Where a power cable enters the top of a closed canister on the thigh, its gland needs a thread to hold it. The canister's own top is only 3 mm thick there and has a plain 10.2 mm hole, so design a piece that sits on it and can be taken off again.

Neighbours, from the hole's centre:
- the canister top, flat and 49 mm across, with two M2.5 threads 3 mm deep, opposite each other on a 21 mm circle
- the cable gland, of nickel-plated brass, M10 × 1 with a 4 mm long thread and a hexagon 12 mm across flats and 3 mm high, which must be free to turn
- a nylon bush for the cable, glued into the hole, which begins 1 mm below the top's face

The cable may be tugged with some 50 N. Sweat and splashes run over it. The canister top is aluminium. 300 pieces a year.

A round disc is enough: 28 mm across and 3 mm thick, turned from 6061 bar and then drilled and tapped in a jig. It is the same metal as the top under it, so sweat sets up no galvanic couple between the two. With the brass gland it does, and the aluminium thread would corrode, so the gland goes in with neutral-curing silicone sealant on its thread, as the acetic kind attacks both metals.

The M10 × 1 thread goes right through. Three millimetres give three full turns, plenty for 50 N, and the gland's last millimetre dips into the plain hole below, as far as the bush.

Two 2.9 mm holes on the 21 mm circle take M2.5 × 6 screws, which leaves 3 mm of each in the top's threads. Their heads begin 8.25 mm from the centre and the hexagon's corners end at 6.9, so the gland can turn between them. A spanner can't: the heads stand 2.5 mm high and leave it only 0.5 mm of the hexagon. The gland is therefore tightened in the disc before the disc is screwed down. The 28 mm diameter leaves 2 mm of metal outside the holes. The upper edge has a 0.5 mm chamfer.

Laid bare on the top, the disc would let sweat creep under it into the 10.2 mm hole, which lies only 4 mm from the screws' holes. Its underside therefore gets a thin, unbroken coat of the same neutral-curing silicone, and is screwed down while this is wet. A thin blade cuts the coat from the rim when the disc has to come off, and a fresh one goes on when it returns. The screws have a locking patch that also seals, as their threads go right through the top.

The part in FreeCAD (millimetres):

```python
"""Canister flange."""

import math
import FreeCAD as App
import Part
from FreeCAD import Vector

CLEAR = {2: 2.4, 2.5: 2.9, 3: 3.4, 4: 4.5, 5: 5.5}
GLAND = 10


def polar(r, angle):
    return r * math.cos(math.radians(angle)), r * math.sin(math.radians(angle))


def circle_of(d, count, start=0, step=None):
    return [polar(d / 2, start + k * (step or 360 / count)) for k in range(count)]


CAN_FLANGE_D, CAN_FLANGE_T, CAN_FLANGE_SCREWS = 28, 3, circle_of(21, 2)
CAN_FLANGE_CHAMFER = 0.5


def drill(shape, points, z, d, depth):
    """Cut holes that go down from height z."""
    return shape.cut([Part.makeCylinder(d / 2, depth, Vector(x, y, z - depth)) for x, y in points])


flange = Part.makeCylinder(CAN_FLANGE_D / 2, CAN_FLANGE_T)  # its underside is bedded in neutral-curing silicone
top_rim = [e for e in flange.Edges if abs(e.CenterOfMass.z - CAN_FLANGE_T) < 0.001]
flange = flange.makeChamfer(CAN_FLANGE_CHAMFER, top_rim)
flange = drill(flange, [(0, 0)], CAN_FLANGE_T, GLAND, CAN_FLANGE_T)
flange = drill(flange, CAN_FLANGE_SCREWS, CAN_FLANGE_T, CLEAR[2.5], CAN_FLANGE_T)

result = flange
Part.show(result)
```
